Front half of the housing of a small air-driven vane actuator. Distances run forward from the split face; angles are about the shaft axis.
- Half chamber: bore 21.2, floor at 8.5, corner R1.5, air at 0.7 MPa.
- Rear half: 34 outside. Its spigot, 22.8 × 2.5, enters here with an O-ring of 1 mm cord round it. Three M3 screws at 90°, 210° and 330° on a 29 circle reach 5.8 deep.
- Its port pad, 19 wide and 17.05 from the axis at 270°, runs on for 3.5.
- Divider pins, 2.7 × 1.8, enter the floor at radius 7.3, at 225° and 315°.
- Shaft: O-ring 6.5 × 1.5 between 9.2 and 11.1, a 0.5 backup ring, then a 5 × 9 × 3 bearing carrying up to 160 N.
- Customer's bracket: face at 13, pilot 12 h9 × 4, six M3 on the 29 circle from 30°.
- 20,000 a year.

The piece is a thick cup with many coaxial seats, so I die-cast it in A380 and turn it from both sides. The cast outside has 0.7° of draft.

Air acts out to the split O-ring, radius 12.2: π × 12.2² × 0.7 = 327 N, or 109 N on each of three M3 screws. I tap all six holes right through, so three of them serve both the rear half and the bracket. They come within 0.6 mm of the O-ring groove's chamfered edge, so the groove cannot grow.

The spigot's seat is 2.48 deep for a spigot of 2.5, so the chamber closes before the outer faces do. The bore's mouth flares by only 0.06, to lead rubber in without opening a leak.

The shaft's O-ring runs in a 9.16 gland, which squeezes it 11%. The bearing goes in from the chamber side against a lip inside the pilot, where 1.5 mm of wall surrounds it. The pin holes are 2.8 wide and 2.2 deep.

The model, in build123d:

```python
"""Front body. The origin is on the split face, and forward is -z."""

from math import cos, radians, sin, tan
from build123d import *

BODY_R = 17
FRONT_L = 13
BODY_DRAFT = 0.7  # the cast outsides taper a little
EDGE = 0.3
LEAD_IN = 0.3
BREAK = 0.2
SEAM = 0.2  # both halves' rims are broken at the split
PILOT_R, PILOT_H, PILOT_BLEND = 6, 4, 0.4  # mounting pilot 12 h9
BOLT_R = 14.5  # mounting: six M3 on a 29 circle
BODY_SCREW_ANGLES = (90, 210, 330)
RING_SCREW_ANGLES = (30, 150, 270)
BOLT_ANGLES = tuple(sorted(BODY_SCREW_ANGLES + RING_SCREW_ANGLES))
M3 = 3
PAD_W, PAD_Y, PAD_EDGE_R = 19, 17.05, 0.8
PAD_FRONT_L = 3.5
BORE_R = 10.6
CHAMBER_H = 8.5  # depth in each half
CORNER_R = 1.5  # vane and divider seal share it: their round corners enter each bore first and ease the rubber in
MOUTH_L, MOUTH_FLARE = 0.8, 0.06  # each bore's lead-in is shallower than the lips' squeeze, so that they still seal across the joint
GLAND_R = 4.58  # squeezes the turning O-ring by 11%
NECK_H, GLAND_H, BACKUP_T = 0.7, 1.9, 0.5
BEARING_R, BEARING_W = 4.5, 3  # MR95ZZ, 5 x 9 x 3, static rating 169 N
SEAT_R = BEARING_R - 0.005  # 9 N6, against a lip
BEARING_Z = CHAMBER_H + NECK_H + GLAND_H + BACKUP_T
EXIT_R = 3.25
SPIGOT_R, SPIGOT_H, SPIGOT_PLAY = 11.4, 2.5, 0.02
SPIGOT_SEAT = SPIGOT_H - 0.02  # the spigot's end closes before the split faces do
SPLIT_SEAL_R, SPLIT_SEAL_H = 12.2, 1.3  # groove for the O-ring 22.5 x 1
PIN_CIRCLE_R, PIN_ANGLES = 7.3, (225, 315)
PIN_HOLE_D, PIN_HOLE_H = 2.8, 2.2


def slope(height, angle):
    """How far a face that leans by the angle moves over the height."""
    return height * tan(radians(angle))


def polar(radius, angle):
    return radius * cos(radians(angle)), radius * sin(radians(angle))


def bolt_circle(angles, z=0):
    return [Location((*polar(BOLT_R, a), z), a) for a in angles]


def profile(*points):
    """A half section in radius and height, to be revolved about z. A third number rounds that corner."""
    with BuildSketch(Plane.XZ) as sketch:
        Polygon(*[point[:2] for point in points], align=None)
        for r, z, corner in [point for point in points if len(point) == 3]:
            fillet(sketch.vertices().sort_by_distance((r, z, 0))[0], corner)
    return sketch.sketch


def drafted(outline, z_from, z_to, angle):
    """A prism that has the outline at z_from and narrows toward z_to."""
    up = 1 if z_to > z_from else -1
    with BuildPart() as prism:
        extrude(outline, abs(z_to - z_from), dir=(0, 0, up))
        draft(prism.faces().filter_by(lambda f: abs(f.normal_at().Z) < 0.1), Plane.XY, up * angle)
    return prism.part.moved(Pos(0, 0, z_from))


def pad_outline(stock=0):
    with BuildSketch() as sketch:
        with Locations((0, -PAD_Y - stock)):
            RectangleRounded(PAD_W, 4.3, PAD_EDGE_R, align=(Align.CENTER, Align.MIN))
    return sketch.sketch


def inner_steps(length):
    """Chamber floor, gland, bearing seat and shaft exit of a half, in radius and depth from the split."""
    return [(BORE_R, CHAMBER_H, CORNER_R), (GLAND_R + LEAD_IN, CHAMBER_H), (GLAND_R, CHAMBER_H + 2 * LEAD_IN), (GLAND_R, BEARING_Z),
            (SEAT_R, BEARING_Z + LEAD_IN), (SEAT_R, BEARING_Z + BEARING_W), (EXIT_R, BEARING_Z + BEARING_W), (EXIT_R, length)]


def bore_mouth(depth):
    """The lead-in of a chamber bore that begins at this depth."""
    return [(BORE_R + MOUTH_FLARE, depth), (BORE_R, depth + MOUTH_L)]


def turned_over(points):
    """A half section that is given in depths, in heights."""
    return [(r, -depth, *corner) for r, depth, *corner in points]


def pin_places():
    return [polar(PIN_CIRCLE_R, a) for a in PIN_ANGLES]


def pin_holes(side):
    """The countersunk seats of the divider's pins in the front (-1) or the rear (1) floor."""
    r = PIN_HOLE_D / 2
    with BuildPart() as seat:
        revolve(profile(*[(x, side * z) for x, z in ((0, 0), (r + LEAD_IN, 0), (r, LEAD_IN), (r, PIN_HOLE_H), (0, PIN_HOLE_H))]), Axis.Z)
    return [seat.part.moved(Pos(x, y, side * CHAMBER_H)) for x, y in pin_places()]


def front_mouth():
    """O-ring groove and spigot seat of the front half, in radius and depth from the split."""
    seat = SPIGOT_R + SPIGOT_PLAY
    return [(SPLIT_SEAL_R + BREAK, 0), (SPLIT_SEAL_R, BREAK), (SPLIT_SEAL_R, SPLIT_SEAL_H), (seat, SPLIT_SEAL_H), (seat, SPIGOT_SEAT), *bore_mouth(SPIGOT_SEAT)]


tip, face_r = FRONT_L + PILOT_H, BODY_R - slope(FRONT_L, BODY_DRAFT)
outside = [(PILOT_R - EDGE, tip), (PILOT_R, tip - EDGE), (PILOT_R, FRONT_L, PILOT_BLEND), (face_r - EDGE, FRONT_L),
           (BODY_R - slope(FRONT_L - EDGE, BODY_DRAFT), FRONT_L - EDGE), (BODY_R, SEAM), (BODY_R - SEAM, 0)]
with BuildPart() as body:
    revolve(profile(*turned_over(front_mouth() + inner_steps(tip) + outside)), Axis.Z)
    add(drafted(pad_outline(), 0, -PAD_FRONT_L, BODY_DRAFT))
    with Locations(*bolt_circle(BOLT_ANGLES)):
        Hole(M3 / 2)
    add(pin_holes(-1), mode=Mode.SUBTRACT)

result = body.part
```
